- Front housing of a small positioning drive. It carries the output shaft and gear axles and fixes the drive to a machine.
- Datum: mounting face z = 0, shaft axis x = y = 0, z rearward, mm.
- Machine: 70 square pad, M4 screws from the front on a 59 square, 30 hole round the shaft.
- Shaft: bearing 10 × 19 × 5 centred at z −5; seal 12 × 19 × 3 behind it.
- Axle bushes, 6 long, flanges ending at z 12: 8 outside at (13.26, 14.97); 6 outside at (19.16, 1.18).
- Motor plate: front at z 39, on 25 long M3 posts at (−17, ±19.3) and (17, −19.3).
- Hood: seam at z 44.8, M3 screws at (±29.5, ±19.3).
- Loads: 6 N m reaction, 370 N at the bearing, 360 N at the larger bush.
- Warm, damp air, oil mist, paper dust.
- 4,000 a year.

At 4,000 a year a mould pays, and it forms ribs, bosses and walls in one shot. I choose PA6-GF30 for stiffness at low mass. The mould parts at the back of the flange, and the gear room is cored from the rear with half a degree of draft.

The face is a 2.5 mm floor stiffened by 16 radial ribs, 1.8 mm thick and 4 mm high, instead of a thick slab. The hood-screw bosses are cored from both ends for the same reason.

Moulded bores would not hold the gear centres, so the bearing, seal and bush seats are cored about 0.25 mm small a side and cut in one set-up. The bearing seat is 18.9 mm, tight by what nylon gains when warm and damp. At 370 N it sees 370 / (19 × 5) = 3.9 MPa. A 1.5 mm lip stops the bearing in front, and a groove behind it takes a snap ring. Two pegs on ribs locate the motor plate.

The model, in CadQuery:

```python
"""Gear case. The seats of bearing, snap ring, seal and axle bushes are cut in one set-up."""

import math
import cadquery as cq

FLANGE, FLANGE_T, FLANGE_R, RIM = 70, 4, 4, 2.2
BOLT_SQUARE = 59
CORNER_PAD, CORNER_PAD_R = 12, 3
ROUND_PAD_D, ROUND_PAD_CIRCLE, ROUND_PAD_ANGLE = 7, 55, 15
RIBS, RIB_T = 16, 1.8
HUB_D, HUB_RIB_D, HUB_FACE = 24, 27, -9
FLANGE_INSERT_D = 6.4
DRAFT, CORE_DRAFT, BLEND_R = 1, 0.5, 0.8
BODY, NOTCH, BODY_EDGE_R, MOUTH = FLANGE, 25, 1.8, 44.8
FLUTES, FLUTE_W, FLUTE_DEPTH, FLUTE_PITCH = 3, 5.5, 0.4, 14
WALL_INSET, ROOM_R, FLOOR = 3.2, 1.3, 6.5
LIP_T, LIP_BORE = 1.5, 16.6  # the hub's lip retains the front bearing
PAD_CORE_D, PAD_CORE_FLOOR = 3.4, 2.2
AXLE_BOSS_WALL, AXLE_BOSS_TOP, AXLE_SEAT_FLOOR, AXLE_CORE_FLOOR = 2, 11, 5.9, 5.3
SEAT_STOCK = 0.25  # the seats are cored with this stock a side
SCREW_X, SCREW_Y, SCREW_BOSS_R = 29.5, 19.3, 4.7
BOSS_CORE_D, BOSS_CORE_TOP, BOSS_WEB = 5.8, 26.5, 2.5  # the bosses are cored from both ends
POST_X = 17
POST_L = 25
POST_BOSS_D = 8.6
POST_WEB = 1.8
CASE_INSERT_D, CASE_INSERT_L = 4, 6  # heat-set insert M3 x 6
PEG_D, PEG_H, PEG_RELIEVED, PEG_RIB_W, PEG_RIB_L, PEG_RIB_TOP = 2.85, 2.8, 1.8, 3.8, 12, 38.7
PEGS = [(7, 28.5), (-10.5, -28.5)]
LEAD_IN = 0.3
PLATE_FRONT = 39
CROSS_R = 7
FRONT_BEARING_OUTSIDE, FRONT_BEARING_WIDTH = 19, 5
FRONT_SEAT_D = FRONT_BEARING_OUTSIDE - 0.1  # tight by as much as the nylon grows when it is warm and damp
FRONT_BEARING_Z = HUB_FACE + LIP_T
SNAP_GROOVE_D = 20
SNAP_GROOVE_W = 1.1
SNAP_Z = FRONT_BEARING_Z + FRONT_BEARING_WIDTH
SEAL_D = 19
SEAL_W = 3
SEAL_GAP = 1.5
SEAL_Z = SNAP_Z + SEAL_GAP
MAIN_AXLE_SEAT_D, SIDE_AXLE_SEAT_D = 8, 6
SEAT_BUSH_L = 6
SEAT_GRIP = 0.03
# Gears: module, teeth
MOTOR_PINION = (0.3, 12)
FIRST_WHEEL = (0.3, 78)
SECOND_PINION = (0.5, 14)
SECOND_WHEEL = (0.5, 46)
FOURTH_PINION = (0.8, 12)
OUTPUT_WHEEL = (0.8, 38)
MOTOR_Y = 17.5


def centre_distance(pinion, wheel):
    module, teeth = pinion
    return module * (teeth + wheel[1]) / 2


def polar(radius, angle):
    return radius * math.cos(angle), radius * math.sin(angle)


def axle_place(radius, neighbour, distance):
    """The point at radius from the output and at distance from a neighbouring axis, clockwise of it."""
    reach = math.hypot(*neighbour)
    swing = math.acos((radius**2 + reach**2 - distance**2) / (2 * radius * reach))
    return polar(radius, math.atan2(neighbour[1], neighbour[0]) - swing)


def four(x, y):
    return [(x, y), (-x, y), (-x, -y), (x, -y)]


MOTOR = (0, MOTOR_Y)
AXLE_B_RADIUS = 19.2
AXLE_A = axle_place(centre_distance(FOURTH_PINION, OUTPUT_WHEEL), MOTOR, centre_distance(MOTOR_PINION, FIRST_WHEEL))
AXLE_B = axle_place(AXLE_B_RADIUS, AXLE_A, centre_distance(SECOND_PINION, SECOND_WHEEL))
BOLTS = four(BOLT_SQUARE / 2, BOLT_SQUARE / 2)
CASE_SCREWS = four(SCREW_X, SCREW_Y)
PLATE_SCREWS = four(POST_X, SCREW_Y)[1:]  # the gears take the fourth corner
POST_Z = PLATE_FRONT - POST_L
CASE_INSERTS = [(screw, MOUTH, BOSS_CORE_TOP + BOSS_WEB) for screw in CASE_SCREWS] + [(screw, POST_Z, FLOOR) for screw in PLATE_SCREWS]
ROUND_PADS = [polar(ROUND_PAD_CIRCLE / 2, math.radians(ROUND_PAD_ANGLE + half)) for half in (0, 180)]
AXLES = [(MAIN_AXLE_SEAT_D, AXLE_A), (SIDE_AXLE_SEAT_D, AXLE_B)]


def notched_corners(side, notch, edge_r):
    """A square, notched round the four mounting bolts, as corners (x, y, radius)."""
    corners = [(side, notch, edge_r), (notch, notch, BOLT_SQUARE / 2 - notch), (notch, side, edge_r)]
    for _ in range(3):
        corners += [(-y, x, r) for x, y, r in corners[-3:]]
    return corners


def case_corners(inset, edge_r):
    return notched_corners(BODY / 2 - inset, NOTCH - inset, edge_r)


def cross_corners(inset, edge_r):
    """The cross that the screw bosses leave free in the case's mouth."""
    side, arm_x, arm_y = BODY / 2 - inset, NOTCH - inset, SCREW_Y - SCREW_BOSS_R + WALL_INSET - inset
    quarter = [(side, arm_y, edge_r), (arm_x, arm_y, CROSS_R), (arm_x, side, edge_r)]
    half = quarter + [(-x, y, r) for x, y, r in reversed(quarter)]
    return half + [(-x, -y, r) for x, y, r in half]


def rounded_polygon(corners):
    outline = cq.Face.makeFromWires(cq.Wire.makePolygon([cq.Vector(x, y, 0) for x, y, _ in corners], close=True))
    for x, y, radius in corners:
        corner = cq.selectors.NearestToPointSelector((x, y, 0)).filter(outline.Vertices())
        outline = outline.fillet2D(radius, corner)
    return cq.Sketch().face(outline.outerWire())


def case_outline(inset, edge_r):
    return rounded_polygon(case_corners(inset, edge_r))


def face_pocket_outline():
    """The sunk field of the mounting face, inside the rim and the corner pads."""
    side, pad = FLANGE / 2 - RIM, FLANGE / 2 - CORNER_PAD
    corners = [(side, pad, 0.6), (pad, pad, CORNER_PAD_R), (pad, side, 0.6)]
    for _ in range(3):
        corners += [(-y, x, r) for x, y, r in corners[-3:]]
    return rounded_polygon(corners)


def oblong(width, height, radius=0):
    outline = cq.Sketch().rect(width, height)
    if radius:
        outline = outline.vertices().fillet(radius).reset()
    return outline


def disc(diameter):
    return cq.Sketch().circle(diameter / 2)


def drafted(outline, start, end, angle=DRAFT, places=((0, 0),)):
    """Moulded prisms that have this outline at height start and narrow toward end."""
    return (
        cq.Workplane("XY", origin=(0, 0, start))
        .pushPoints(list(places))
        .placeSketch(outline)
        .extrude(end - start, taper=angle)
    )


def case_skin():
    skin = (
        drafted(oblong(FLANGE, FLANGE, FLANGE_R), FLANGE_T, 0)
        .cut(drafted(face_pocket_outline(), 0, FLANGE_T))
        .union(drafted(case_outline(0, BODY_EDGE_R), FLANGE_T, MOUTH))
    )
    # Three shallow flutes run along each side, from the face to the mouth.
    flute_places = [(BODY / 2, (i - (FLUTES - 1) / 2) * FLUTE_PITCH) for i in range(FLUTES)]
    for end in (0, MOUTH):
        spread = 2 * abs(end - FLANGE_T) * math.tan(math.radians(DRAFT))
        flutes = drafted(oblong(2 * FLUTE_DEPTH + spread, FLUTE_W + spread), end, FLANGE_T, places=flute_places)
        for angle in (0, 90, 180, 270):
            skin = skin.cut(flutes.rotate((0, 0, 0), (0, 0, 1), angle))
    skin = skin.union(drafted(disc(HUB_D), FLANGE_T, HUB_FACE))
    for rib in range(RIBS // 2):
        angle = rib * 360 / RIBS
        lean = max(map(abs, polar(1, math.radians(angle))))
        span = (FLANGE - 2 * CORNER_PAD + CORNER_PAD_R if angle % 90 == 45 else FLANGE - RIM) / lean
        hub_rib = drafted(oblong(HUB_RIB_D, RIB_T), FLANGE_T, HUB_FACE)
        face_rib = drafted(oblong(span, RIB_T), FLANGE_T, 0)
        skin = skin.union(hub_rib.rotate((0, 0, 0), (0, 0, 1), angle))
        skin = skin.union(face_rib.rotate((0, 0, 0), (0, 0, 1), angle))
    return skin.union(drafted(disc(ROUND_PAD_D), FLANGE_T, 0, places=ROUND_PADS))


def case_moulding():
    """The gear case as it leaves the mould."""
    cored_r, mouth_r, seal_end = FRONT_SEAT_D / 2 - SEAT_STOCK, SEAL_D / 2 + LEAD_IN, SEAL_Z + SEAL_W
    peg_line = math.degrees(math.atan2(PEGS[0][1] - PEGS[1][1], PEGS[0][0] - PEGS[1][0]))
    case = case_skin().cut(gear_room())
    # The mouth has a lead-in for the motor plate.
    case = case.cut(drafted(rounded_polygon(cross_corners(WALL_INSET - LEAD_IN, ROOM_R)), MOUTH, MOUTH - 1.5, 20))
    hub_core = (
        cq.Workplane("XZ")
        .polyline([(0, HUB_FACE), (LIP_BORE / 2, HUB_FACE), (LIP_BORE / 2, FRONT_BEARING_Z), (cored_r, FRONT_BEARING_Z),
                   (cored_r + 0.1, seal_end), (mouth_r, seal_end + 1), (mouth_r + 0.1, FLOOR), (0, FLOOR)])
        .close()
        .revolve(360, (0, 0, 0), (0, 1, 0))
    )
    case = case.cut(hub_core)
    for seat_d, centre in AXLES:
        cored_d = seat_d - 2 * SEAT_STOCK
        case = case.union(drafted(disc(seat_d + 2 * AXLE_BOSS_WALL), FLOOR, AXLE_BOSS_TOP, places=[centre]))
        case = case.copyWorkplane(cq.Workplane("XY", origin=(*centre, AXLE_BOSS_TOP))).cskHole(
            cored_d, seat_d + 2 * LEAD_IN, 90, AXLE_BOSS_TOP - AXLE_CORE_FLOOR
        )
    # Two pegs locate the motor plate; the second is relieved along the line between them.
    for (x, y), width in zip(PEGS, (PEG_D, PEG_RELIEVED)):
        case = case.union(peg(width).rotate((0, 0, 0), (0, 0, 1), peg_line).translate((x, y, PEG_RIB_TOP)))
    for centre, top, bottom in CASE_INSERTS:
        case = case.cut(cq.Workplane("XY", origin=(*centre, top)).circle(CASE_INSERT_D / 2).extrude(-CASE_INSERT_L))
        case = case.cut(drafted(disc(CASE_INSERT_D), top - CASE_INSERT_L, bottom, CORE_DRAFT, [centre]))
    return (
        case.cut(drafted(disc(BOSS_CORE_D), FLANGE_T, BOSS_CORE_TOP, places=CASE_SCREWS))
        .cut(drafted(disc(PAD_CORE_D), FLOOR, PAD_CORE_FLOOR, places=ROUND_PADS))
        .cut(cq.Workplane("XY").pushPoints(BOLTS).circle(FLANGE_INSERT_D / 2).extrude(FLANGE_T))
    )


def gear_room():
    room = drafted(case_outline(WALL_INSET, ROOM_R), MOUTH, FLOOR, CORE_DRAFT).faces("<Z").edges().fillet(BLEND_R)
    # Each case screw's boss runs out into the corner beside it; webs tie the posts' bosses to them.
    boss_places = four(SCREW_X + SCREW_BOSS_R, SCREW_Y + SCREW_BOSS_R)
    web_places = [(math.copysign((POST_X + SCREW_X) / 2, x), y) for x, y in PLATE_SCREWS]
    peg_rib_places = [(x, y + math.copysign((PEG_RIB_L - PEG_RIB_W) / 2, y)) for x, y in PEGS]
    return (
        room.cut(drafted(oblong(4 * SCREW_BOSS_R, 4 * SCREW_BOSS_R, SCREW_BOSS_R), FLOOR, MOUTH, CORE_DRAFT, boss_places))
        .cut(drafted(disc(POST_BOSS_D), FLOOR, POST_Z, places=PLATE_SCREWS))
        .cut(drafted(oblong(SCREW_X - POST_X, POST_WEB), FLOOR, POST_Z - 1, places=web_places))
        .cut(drafted(oblong(PEG_RIB_W, PEG_RIB_L, 1.7), FLOOR, PEG_RIB_TOP, CORE_DRAFT, peg_rib_places))
    )


def peg(width):
    pin = cq.Workplane("XY").circle(PEG_D / 2).extrude(PEG_H).faces(">Z").edges().chamfer(0.5)
    if width < PEG_D:
        pin = pin.intersect(cq.Workplane("XY").rect(width, 2 * PEG_D).extrude(PEG_H))
    return pin


case = case_moulding()
for diameter, start, end in [(FRONT_SEAT_D, FRONT_BEARING_Z, SNAP_Z), (SNAP_GROOVE_D, SNAP_Z, SNAP_Z + SNAP_GROOVE_W),
                             (SEAL_D, SNAP_Z, FLOOR)]:
    case = case.cut(cq.Workplane("XY", origin=(0, 0, start)).circle(diameter / 2).extrude(end - start))
for seat_d, centre in AXLES:
    seat = cq.Workplane("XY", origin=(*centre, AXLE_SEAT_FLOOR)).circle((seat_d - SEAT_GRIP) / 2).extrude(SEAT_BUSH_L)
    case = case.cut(seat)

result = case
```
